Coolant enters a rotating tool spindle through this cap on the back of a swinging head. Heights in mm from the swivel axis; Y runs along that axis.
- Head: flat rear face at 31.5. It delivers coolant at 20 bar from a 3 mm hole on the centre line, Y -18.5. An O-ring 4 x 1.5 seals round this hole, in a seat of 7 diameter and 1.25 deep in the head's face. Four M4 threads in that face take the cap's screws, 16.5 to each side of the centre line at Y ±18.
- Spindle tail: diameter 5, ending at 43.5.
- Rotary seal 5 x 11 x 3, from 39.5 to 42.5, pressure above it.
- A sleeve of 28 diameter stands in the head's bore and reaches up to 39.5. It centres the cap, backs the seal and passes leakage out at 37.5. An O-ring of 1 mm cord seals round it at the head's face.
- Leakage must run out of the cap at any angle up to 105° each side.
- Room: fork arms at Y ±24; an arch 49.5 above the swivel axis.
- 300 a year, for use among emulsion and chips.

Swinging under the arch sets the outline. A plain block 51 mm wide and 48 mm high would sweep 54 mm at its corners and hit. I slope the sides and round the crest to 48 mm, which clears the arch by 1.5 mm. At 47 mm along the swivel axis, the cap clears each fork arm by 0.5 mm.

Coolant rises through a 3 mm hole and crosses to a 7 mm chamber over the spindle's tail. The 2.5 mm cross hole is drilled from the far side, right through the chamber, and its mouth takes an M4 plug. About 2 mm of metal closes the chamber above.

Leakage leaves by a 2 mm hole that runs through the cap from side to side. When the head is tilted, one end is always the lower.

Pressure over the 11 mm seal bore lifts the cap with 2 N/mm² x π x 11² / 4 = 190 N, and over the 7 mm O-ring seat at the inlet with 2 N/mm² x π x 7² / 4 = 77 N. Together that is 267 N, little for four M4 screws. The cap is milled from C45 and blackened.

CAD program (build123d, mm):

```python
"""Rear cap."""

from math import radians, sqrt, tan
from build123d import *

DRILL_POINT = 140
PITCH = {2.5: 0.45, 3: 0.5, 4: 0.7, 5: 0.8, 6: 1, 8: 1.25, 10: 1, 15: 1, 32: 1.5}
CLEARANCE = {2.5: 2.9, 3: 3.4, 4: 4.5, 5: 5.5, 6: 6.6}
THIN_W = 1.5
THIN_DEPTH = 0.75
WAY_D = 3
RISER_Y = -18.5
CROSS_Z = 44.5
SPOKE_D = 2.5
B71902 = (15, 28, 7)
HEAD_REAR = 31.5
CAP_L, CAP_W, CAP_SIDE, CAP_CREST, CAP_R = 51, 47, 35.5, 21, 48
CAP_SCREWS = [(x, y) for x in (-16.5, 16.5) for y in (-18, 18)]
CAP_CBORE = 7.5
CAP_SEAT = 37.5
TAIL_WAY = 7
TAIL_ROOF = 46
DRAIN_D = 2
DRAIN_Z = 37.5
CAP_PLUG_TAP = 5.3
TAIL_SEAL = (5, 11, 3)
TAIL_SEAL_Z = 39.5
UP = (Align.CENTER, Align.CENTER, Align.MIN)
CUT = Mode.SUBTRACT


def turned(outline):
    with BuildPart() as body:
        with BuildSketch(Plane.XZ):
            Polygon(*[(d / 2, z) for d, z in outline], align=None)
        revolve(axis=Axis.Z)
    return body.part


def point_length(d):
    return d / 2 / tan(radians(DRILL_POINT / 2))


def core_depth(m, thread):
    return thread + 1.6 * PITCH[m]


def bore(places, along, d, depth):
    """Flat-bottomed holes in the piece that is being built."""
    with Locations(*[Plane(p, z_dir=along) for p in places]):
        Cylinder(d / 2, depth, align=UP, mode=CUT)


def drill(places, along, d, depth, sink=0):
    """Holes that end in the drill's point, countersunk to the diameter sink."""
    mouth = [(sink, 0), (d, (sink - d) / 2)] if sink else [(d, 0)]
    hole = turned([(0, 0), *mouth, (d, depth), (0, depth + point_length(d))])
    with Locations(*[Plane(p, z_dir=along) for p in places]):
        add(hole, mode=CUT)


def tap(places, along, m, thread, sink=0):
    drill(places, along, m - PITCH[m], core_depth(m, thread), sink)
    bore(places, along, m, thread)


def cap_outline():
    side, crest = CAP_L / 2, sqrt(CAP_R**2 - CAP_CREST**2)
    with BuildSketch(Plane.XZ) as outline:
        with BuildLine():
            Polyline((-CAP_CREST, crest), (-side, CAP_SIDE), (-side, HEAD_REAR), (side, HEAD_REAR), (side, CAP_SIDE), (CAP_CREST, crest))
            ThreePointArc((CAP_CREST, crest), (0, CAP_R), (-CAP_CREST, crest))
        make_face()
    return outline.sketch


with BuildPart() as cap:
    extrude(cap_outline(), amount=CAP_W / 2, both=True)
    bore([(0, 0, HEAD_REAR)], (0, 0, 1), B71902[1], TAIL_SEAL_Z - HEAD_REAR)
    bore([(0, 0, TAIL_SEAL_Z)], (0, 0, 1), *TAIL_SEAL[1:])
    bore([(0, 0, TAIL_SEAL_Z)], (0, 0, 1), TAIL_WAY, TAIL_ROOF - TAIL_SEAL_Z)
    bore([(x, y, HEAD_REAR) for x, y in CAP_SCREWS], (0, 0, 1), CLEARANCE[4], CAP_R)
    bore([(x, y, CAP_SEAT) for x, y in CAP_SCREWS], (0, 0, 1), CAP_CBORE, CAP_R)
    bore([(0, 0, HEAD_REAR)], (0, 0, 1), B71902[1] + 2 * THIN_DEPTH, THIN_W)
    drill([(0, RISER_Y, HEAD_REAR)], (0, 0, 1), WAY_D, CROSS_Z + 1 - HEAD_REAR)
    drill([(0, CAP_W / 2, CROSS_Z)], (0, -1, 0), SPOKE_D, CAP_W / 2 - RISER_Y)
    tap([(0, CAP_W / 2, CROSS_Z)], (0, -1, 0), 4, CAP_PLUG_TAP)
    bore([(-CAP_L / 2, 0, DRAIN_Z)], (1, 0, 0), DRAIN_D, CAP_L)  # one of its ends is the lower at any angle

result = cap.part
```
